A small servo turns a cam that pushes an aerosol can open. The push would bend the servo's output shaft, so the cam's far side needs a support of its own.

Datum: the servo's axis.
- The cam ends in a 4 mm pin, which runs in a ball bearing of 4 × 9 × 4 mm. The support holds that bearing.
- It stands on two printed nylon posts, 5.6 mm across, 20.5 mm to either side of the axis. Each takes a 2.2 mm tapping screw.
- The posts may be up to 0.3 mm out of place.
- The push is at right angles both to the pin and to the line between the posts. It reaches 95 N, shared with the servo's bearing.
- The cam turns back and forth through 120°.
- Sheltered, -20 to 50 °C.
- 250 a year.

This is a short beam with a bearing in its middle. I cut it by laser from 4 mm 5052 sheet, as thick as the bearing is wide, so no second machining depth is needed.

The bar is 8 mm wide and grows to a 14 mm disc round the bearing. The seat is cut small and reamed to 9.03 mm, a sliding fit for bonding. If the bridge took the whole 95 N alone, the bar would see 47.5 N × 14.8 mm beside the disc. Its 8 mm of depth lies along the push, so the stress is only 16 MPa.

The posts' scatter decides the screw holes. At 2.8 mm for a 2.2 mm screw they let the bridge centre itself on the pin before it is tightened. After that only the clamping keeps it in place, so slip in the nylon joint has to be tested.

The part in CadQuery (millimetres):

```python
"""Cam bridge."""

import cadquery as cq

BEARING_684 = (4, 9, 4)
BRIDGE_T = 4
BRIDGE_SCREWS_Y = (-20.5, 20.5)
BRIDGE_SEAT_D, BRIDGE_HOLE = BEARING_684[1] + 0.03, 2.8             # wide holes let the bridge centre itself on the cam's pin

arm = (
    cq.Workplane("XY")
    .slot2D(BRIDGE_SCREWS_Y[1] - BRIDGE_SCREWS_Y[0] + 8, 8)
    .extrude(BRIDGE_T)
)

result = (
    cq.Workplane("XY")
    .circle(BEARING_684[1] / 2 + 2.5)
    .extrude(BRIDGE_T)
    .union(arm)
    .faces(">Z")
    .workplane(origin=(0, 0, 0))
    .pushPoints([(0, 0)])
    .hole(BRIDGE_SEAT_D)
    .faces(">Z")
    .workplane(origin=(0, 0, 0))
    .pushPoints([(y, 0) for y in BRIDGE_SCREWS_Y])
    .hole(BRIDGE_HOLE)
)
```
